Two joints in a servo case have to keep out rain, mud and hose water, and each needs a seal, which makes 40,000 a year. At each joint a nylon spigot of 38.3 × 18.3 mm with 1.65 mm corner radius stands inside a metal rebate of 39.3 × 19.3 mm, leaving a gap 0.5 mm wide and 1 mm deep all round; the seal must work across that gap, whatever the tension of the case screws, and is fitted by hand on the spigot before the joint closes.

Since the two walls fix the gap, the seal should be squeezed sideways. A round cord does that and goes in either way up. At 0.7 mm across it is squeezed by 0.2 mm, or 29%. Its section, 0.38 mm², fills 77% of the 0.5 mm² gap, so the rubber has somewhere to go.

I mould it as a closed ring in silicone, with its centre line halfway across the gap: 38.8 × 18.8 mm with 1.9 mm corners. A cut and glued cord would have a joint to leak and would need bending round tight corners by hand. Moulded to shape, it lies on the spigot by itself. The mould parts at mid-height, so the flash must be taken off cleanly: it lies on the two sides that seal.

The part in build123d (millimetres):

```python
"""Gasket."""

from build123d import *

SPIGOT_L = 38.3
SPIGOT_W = 18.3
SPIGOT_R = 1.65
GASKET_CORD = 0.7
GASKET_GAP = 0.5


def spigot_outline(grow=0.0, z=0.0):
    """Outside of the spigot; grown by half the gap, it is the cord's centre line."""
    with BuildSketch(Plane.XY.offset(z)) as outline:
        RectangleRounded(SPIGOT_L + 2 * grow, SPIGOT_W + 2 * grow, SPIGOT_R + grow)
    return outline.sketch


path = spigot_outline(GASKET_GAP / 2).wire()
with BuildPart() as gasket:
    with BuildSketch(Plane(path @ 0, x_dir=(0, 0, 1), z_dir=path % 0)):
        Circle(GASKET_CORD / 2)
    sweep(path=path)

result = gasket.part
```
